- Closes the right-hand end of an outdoor switchgear enclosure. With no separate frame, it also holds the front, rear and roof members.
- Datum: outer face, mid-depth, pad.
- Front and rear base members have outer faces at ±940 mm and end 38 mm inside the datum face. Their end flanges are 45 mm deep, with M8 bolts 27 mm behind the outer faces, 70 and 290 mm up.
- Roof members lie at 1100 mm. Their M8 bolts are 20 mm inside the datum face, at ±124 and ±868 mm.
- Tapped bars, 25 x 8 mm, back all these bolts. The gas tank bolts to upright inner bars, at -328 and +828 mm (rear positive). Each bar has an arm, 15 mm thick and from 1035 to 1085 mm up, that is welded on behind a lifting tab and backs its full width.
- Two lifting tabs, 75 mm wide and 10 mm thick, lie against the outer face from 1060 mm up. Half an enclosure of at most 1.8 t hangs on them: 1800 x 9.81 / 2 ≈ 8.8 kN.
- Rain; no outside bolts.
- 40 a year.

With no frame behind it, the wall has to be its own post and beam. I laser-cut it from 3 mm S235 and fold it, which needs no press tool at 40 a year. Powder coat follows once the bars and tabs are welded on.

- **Posts:** both upright edges fold twice into a 38 x 45 mm post. Its return matches the base member's 45 mm end flange, and the bolts and their tapped bars stay inside it.
- **Top and bottom flanges:** these are 34.5 mm wide. A 25 mm bar centred on the roof bolts reaches from 7.5 to 32.5 mm, so the top flange backs all of it and still clears the post's return by 0.5 mm.
- **Plain face:** the sheet has no holes in its outer face, so there is nothing to undo or leak.
- **Lifting:** each tab overlaps about 34 mm of flat sheet. Shear beside its two seams is 4400 / (2 x 34 x 3) ≈ 22 MPa. The tab also pulls 6.5 mm outside the sheet's middle. Over the tab's width, bare sheet would bend to 4400 x 6.5 / (75 x 3² / 6) ≈ 254 MPa, past the 235 MPa yield, so the wall must not be lifted without the inner bars' arms. An arm alone, 15.5 mm from the pull, sees 4400 x 15.5 / (75 x 15² / 6) ≈ 24 MPa.

The model, in OpenSCAD:

```openscad
// End wall. Outer face on x = 0; both edges are folded into corner posts.

$fn = 96;

CLEAR_8 = 9;  // clearance hole
LENGTH = 2030;
DEPTH = 1880;
WALL_H = 1100;
SHEET = 3;
BEND = 2 * SHEET;  // outer radius of a fold
POST_W = 38;
POST_D = 45;
WALL_FLANGE = 34.5;
MEMBER_BOLT_D = 27;
MEMBER_BOLT_Z = [70, 290];
RAIL_BOLT_D = 72;
GUTTER_BOLT_Y = 124;
TOP_BOLT_X = LENGTH / 2 - 20;
TOP_BOLT_Y = [for (s = [-1, 1], y = [GUTTER_BOLT_Y, DEPTH / 2 - RAIL_BOLT_D]) s * y];

half = DEPTH / 2;
eps = 0.01;

// A rectangle with round corners, its right side on x = 0.
module rounded(width, length, radius) {
    hull()
        for (x = [radius - width, -radius], y = [radius - length / 2, length / 2 - radius])
            translate([x, y]) circle(radius);
}

// The section of a sheet folded all the way round, its folds rounded to one thickness inside.
module folded(width, length) {
    difference() {
        rounded(width, length, BEND);
        translate([-SHEET, 0])
            rounded(width - 2 * SHEET, length - 2 * SHEET, BEND - SHEET);
    }
}

module post_section() {
    difference() {
        folded(POST_W, DEPTH);
        translate([-POST_W - 1, POST_D - half])
            square([SHEET + 2, DEPTH - 2 * POST_D]);
    }
}

module wall_section() {
    intersection() {
        translate([0, WALL_H / 2]) folded(2 * WALL_FLANGE, WALL_H);
        translate([-WALL_FLANGE, -1]) square([WALL_FLANGE + 1, WALL_H + 2]);
    }
}

difference() {
    union() {
        difference() {
            linear_extrude(WALL_H) post_section();
            for (z = [0, WALL_H])
                translate([0, 0, z])
                    cube([2 * BEND, DEPTH + 2, 2 * BEND], center = true);
        }
        rotate([90, 0, 0])
            linear_extrude(2 * (half - BEND), center = true) wall_section();
    }

    for (s = [-1, 1], z = MEMBER_BOLT_Z)
        translate([-POST_W - eps, s * (half - MEMBER_BOLT_D), z])
            rotate([0, 90, 0])
                cylinder(h = SHEET + 2 * eps, d = CLEAR_8);

    for (y = TOP_BOLT_Y)
        translate([TOP_BOLT_X - LENGTH / 2, y, WALL_H - SHEET - eps])
            cylinder(h = SHEET + 2 * eps, d = CLEAR_8);
}
```
